- A buoyancy block for one side of an underwater robot's deck. It must lift at least 1.3 kg net in sea water, at depths to 150 m.
- Datum: the deck's top face, midway between two M6 bolts that come up from below, 68 mm apart across the robot.
- The bolts screw into bonded metal inserts, 16 mm across and 50 mm long.
- Room across: 76 mm inboard (cables) and 73 mm outboard (frame).
- Room lengthwise: 59 mm toward the bow and 65 mm toward the stern (a thruster).
- Room above the deck: 127 mm (on the left side the beacon's cable crosses over the block).
- 60 needed each year.

Closed metal or plastic boxes would have to resist 15 bar, so I use solid rigid foam of 200 kg/m³, rated for 190 m. Each litre lifts about 0.82 kg. The block is 143 x 112 x 115 mm, roughly 1.8 litres after rounding, and lifts 1.5 kg before the inserts' own weight.

It keeps at least 1.5 mm from the frame and 3 mm or more from the other neighbours. It is routed from a foam block, half way from each side, and needs no mould.

Two 16 mm holes go 50 mm up from the underside, 34 mm either side of the middle, for the inserts. The upright corners have 12 mm radii and the top edge 8 mm, so they chip less and hold paint.

The model, in build123d:

```python
"""Side float."""

from itertools import groupby
from build123d import *

SIDES = (1, -1)
UP = (0, 0, 1)
ON_BASE = (Align.CENTER, Align.CENTER, Align.MIN)
FLOAT_EDGE = 8
FLOAT_CORNER = 12
SLEEVE_HOLE = 16
SIDE_FLOAT = (143, 112, 115)
SIDE_FLOAT_INSERT = 34
INSERT_LENGTH = 50


def both(*points):
    """Each point and its twin on the other side."""
    return [(s * p[0], *p[1:]) for s in SIDES for p in points]


def seat(at, up, across=None):
    return Location(Plane(origin=at, x_dir=across, z_dir=up))


def plain(d, depth, along, places, **more):
    return [dict(at=at, along=along, d=d, depth=depth, **more) for at in places]


def drill(holes):
    """Cuts the holes into the piece that is being built."""
    for _, alike in groupby(holes, lambda hole: [value for key, value in hole.items() if key not in ("at", "along")]):
        hole, *others = alike
        with Locations(*[seat(each["at"], each["along"]) for each in (hole, *others)]):
            Cylinder(hole["d"] / 2, hole["depth"], align=ON_BASE, mode=Mode.SUBTRACT)
            if "tap" in hole:
                Cylinder(hole["tap"] / 2, hole["tap_depth"], align=ON_BASE, mode=Mode.SUBTRACT)
            if "countersink" in hole:
                Cone(hole["countersink"] / 2, 0, hole["countersink"] / 2, align=ON_BASE, mode=Mode.SUBTRACT)


def top_edges(part):
    return part.faces().sort_by(Axis.Z)[-1].outer_wire().edges()


SIDE_FLOAT_HOLES = plain(SLEEVE_HOLE, INSERT_LENGTH, UP, both((SIDE_FLOAT_INSERT, 0, 0)))
size = SIDE_FLOAT
holes = SIDE_FLOAT_HOLES

with BuildPart() as part:
    with BuildSketch():
        RectangleRounded(*size[:2], FLOAT_CORNER)
    extrude(amount=size[2])
    fillet(top_edges(part), FLOAT_EDGE)
    drill(holes)

result = part.part
```
